- Swings 90° from −y (stowed) to −x (open) and carries the free edge of an expansion card: 30 N, up or down.
- Datum: pivot axis, on the holder's seat; x right, y rear, z up (mm).
- Card: 1.57 thick, underside z 17.5 ± 1.5, edge 4 or 15 from the axis.
- Pin to be gripped: knurled at z 20.8–27.8, Ø2.7 (−0.01, +0.05) over the crests; plain Ø2.7 above, Ø2.5 below; head Ø3.8, z 32–33.
- Holder's bearings: up to z 5, and z 28–30.6.
- Holder's bolt: x 2.9–5.1, y −19.5 to −10, z 24.2–27. It must block the latch at both ends.
- Holder's stop for the open latch: face y 5, x −7.5 to −3.5, z 12.5–17.5.
- Spring: coil bore 5.6, z 5.4–12.8, to be centred; upper leg at x −3.1, y to −7.4, z 12.5, pushing toward −x.
- Air at 50 °C, UL 94 V-0; 120,000 a year.

A card edge 15 mm out sets the reach: jaws of 21 mm still grip 6 mm of it. The groove is 2.0 mm and flares to 5.6 mm on its leading side, which gathers a card about 2 mm high or low. At the lower jaw's root, 30 N at the tip gives 519 N·mm / 13.4 mm³ = 39 MPa, under the 50 MPa or so at which PC-ABS V0 yields at room temperature, though 50 °C air takes some of that margin.

It is injection moulded and opens along x, so groove, bolt notch and the pocket behind a 2.2 mm web all face that way. End slides form the bore and the 5 mm sleeve that centres the spring.

A sector of 14 mm radius meets the bolt when stowed and has passed it when open, with about 3° of play. One lug takes the spring's leg and also meets the stop.

The 2.62 mm bore, held to ±0.04, grips the pin by 0.03 to 0.17 mm.

The part in FreeCAD (millimetres):

```python
"""Latch."""

import math

import FreeCAD as App
import Part
from FreeCAD import Vector

WALL = 2.2
RIB_DRAFT = 0.6
SEAT_Z = 43
CARD_Z, CARD_T = 60.5, 1.57  # underside and thickness of a PCIe card; CARD_Z and SEAT_Z, the holder's seat, count from the motherboard
PLAY = 0.1
HOLDER_H = 33
BOSS_H = 5
EAR_Z = 28
STOP_Y = 5
BOLT_X = (2.9, 5.1)
BOLT_Y = (-19.5, -10)
LATCH_W = 7
LATCH_L = 16
LATCH_Z = 13
JAW_L, JAW_TIP_Z, RAIL, WEB_X = 21, 14.8, 2.5, -1.3  # the jaws reach a card edge 4 or 15 from the axis
GROOVE, FLARE, FLARE_X = 2, 20, 1.5  # takes a PCIe card, 1.57 thick; degrees and start of the flare that gathers it
SECTOR_R, SECTOR_Y = 14, 2.4  # the bolt rises before the sector when it is stowed, and behind it when it is open
LUG_X, LUG_Y, LUG_Z = (-STOP_Y, -3.4), (-7.5, -4.5), (11.2, 15)  # takes the spring's leg and meets the stop
RECESS_AT, RECESS = (0, -10), (4.5, 9)
HEAD_D, HEAD_H = 3.8, 1
KNURL_D = 2.7
PRESS_FIT = 0.08
SLEEVE_D = 5  # the coil's pilot
PAD_Z, REST_Z = HOLDER_H - WALL, CARD_Z - SEAT_Z
GROOVE_Z = REST_Z + CARD_T / 2
SECTOR_Z = (EAR_Z - 2 * PLAY - WALL, EAR_Z - 2 * PLAY)


def rect(x0, x1, y0, y1):
    return [(x0, y0), (x1, y0), (x1, y1), (x0, y1)]


def polygon_face(points):
    return Part.Face(Part.makePolygon(points + points[:1]))


def upright_edges(shape):
    return [e for e in shape.Edges if abs(e.tangentAt(e.FirstParameter).z) > 0.999]


def drafted(plan, start, end, angle, true_at):
    """A prism along X on the polygon plan that narrows from start to end by angle, and has its drawn size at true_at."""
    corners = [Vector(0, y, z) for y, z in plan]  # counterclockwise, seen from +X
    count = len(corners)
    sides = [(corners[(i + 1) % count] - corners[i]).normalize() for i in range(count)]
    rings = []
    for x in (start, end):
        grow = (true_at - x) * math.tan(math.radians(angle))
        ring = []
        for i in range(count):
            before, after = sides[i - 1], sides[i]
            miter = (before - after) * (grow / before.cross(after).x)
            ring.append(corners[i] + miter + Vector(x, 0, 0))
        rings.append(ring)
    first, last = rings
    faces = [polygon_face(first[::-1]), polygon_face(last)]
    for i in range(count):
        j = (i + 1) % count
        faces.append(polygon_face([first[i], first[j], last[j], last[i]]))
    return Part.makeSolid(Part.makeShell(faces))


def latch_openings():
    """The latch's openings from the card's side (groove, notch for the bolt), and from the holder's side (pocket, gap for the ear, nose, chin)."""
    half, tip, low, high = LATCH_W / 2, -JAW_L - 1, GROOVE_Z - GROOVE / 2, GROOVE_Z + GROOVE / 2
    out, root, jaw_top = half + 1, -half - 2 * PLAY, high + RAIL
    reach = polygon_face([
        Vector(x, y, 0)
        for x, y in [(-out, tip), (out, tip), (out, root), (-1.5, -half), (-out, -0.5)]  # the root's corner clears the card as it swings
    ]).extrude(Vector(0, 0, HOLDER_H))
    groove = (
        drafted(rect(tip, 0, low, high), -out, out, RIB_DRAFT, half)
        .fuse(drafted(rect(tip, 0, low, high), -out, FLARE_X, FLARE, FLARE_X))
        .common(reach)
    )
    notch = rect(-SECTOR_R - 0.2, BOLT_Y[1] + 0.5, SECTOR_Z[0] - 0.5, SECTOR_Z[1] + 0.5)
    nose = [(tip, jaw_top), (-JAW_L + 1.5, jaw_top), (-LATCH_L + 1.5, PAD_Z), (tip, PAD_Z)]
    chin = [(tip, LATCH_Z - 2), (root, LATCH_Z - 2), (root, LATCH_Z - 1), (tip, JAW_TIP_Z)]
    holder_side = [(rect(tip, root, jaw_top, PAD_Z), WEB_X), (rect(root, out, SECTOR_Z[1], PAD_Z), -out), (nose, -out), (chin, -out)]
    return ([groove, drafted(notch, -out, BOLT_X[1], RIB_DRAFT, 0)],
            [drafted(plan, start, out, -RIB_DRAFT, -out) for plan, start in holder_side])


def latch_body(length, bottom, top):
    """A layer of the latch, round about the pivot."""
    half = LATCH_W / 2
    left, right = Vector(-half, 0, bottom), Vector(half, 0, bottom)
    sides = Part.makePolygon([left, Vector(-half, -length, bottom), Vector(half, -length, bottom), right])
    arc = Part.Arc(right, Vector(0, half, bottom), left).toShape()
    body = Part.Face(Part.Wire(sides.Edges + [arc])).extrude(Vector(0, 0, top - bottom))
    return body.makeFillet(1.5, [e for e in upright_edges(body) if e.CenterOfMass.y < -length / 2])


card_side, holder_side = latch_openings()
sector = drafted(
    rect(-SECTOR_R, SECTOR_Y, *SECTOR_Z), WEB_X, SECTOR_R + 1, RIB_DRAFT, -LATCH_W / 2 - 1
).common(Part.makeCylinder(SECTOR_R, HOLDER_H))

latch = latch_body(JAW_L, LATCH_Z, PAD_Z).fuse(latch_body(LATCH_L, PAD_Z, HOLDER_H)).removeSplitter()
for opening in holder_side:
    latch = latch.cut(opening)
latch = latch.fuse(sector)
for opening in card_side:
    latch = latch.cut(opening)

lug = Part.makeBox(
    LUG_X[1] - LUG_X[0], LUG_Y[1] - LUG_Y[0], LUG_Z[1] - LUG_Z[0],
    Vector(LUG_X[0], LUG_Y[0], LUG_Z[0]),
)
sleeve_l = LATCH_Z - BOSS_H - PLAY
sleeve = Part.makeCone(
    SLEEVE_D / 2 - sleeve_l * math.tan(math.radians(RIB_DRAFT)), SLEEVE_D / 2, sleeve_l,
    Vector(0, 0, BOSS_H + PLAY),
)
recess = Part.makeBox(
    RECESS[0], RECESS[1], 0.5,
    Vector(RECESS_AT[0] - RECESS[0] / 2, RECESS_AT[1] - RECESS[1] / 2, HOLDER_H - 0.5),
)
recess = recess.makeFillet(0.5, upright_edges(recess))

latch = latch.fuse(lug).fuse(sleeve)
for diameter, depth in [
    (HEAD_D + 4 * PLAY, HEAD_H),
    (KNURL_D + PLAY, HOLDER_H - EAR_Z),
    (KNURL_D - PRESS_FIT, HOLDER_H),
]:
    latch = latch.cut(Part.makeCylinder(diameter / 2, depth, Vector(0, 0, HOLDER_H - depth)))
latch = latch.cut(recess).removeSplitter()

result = latch
Part.show(result)
```
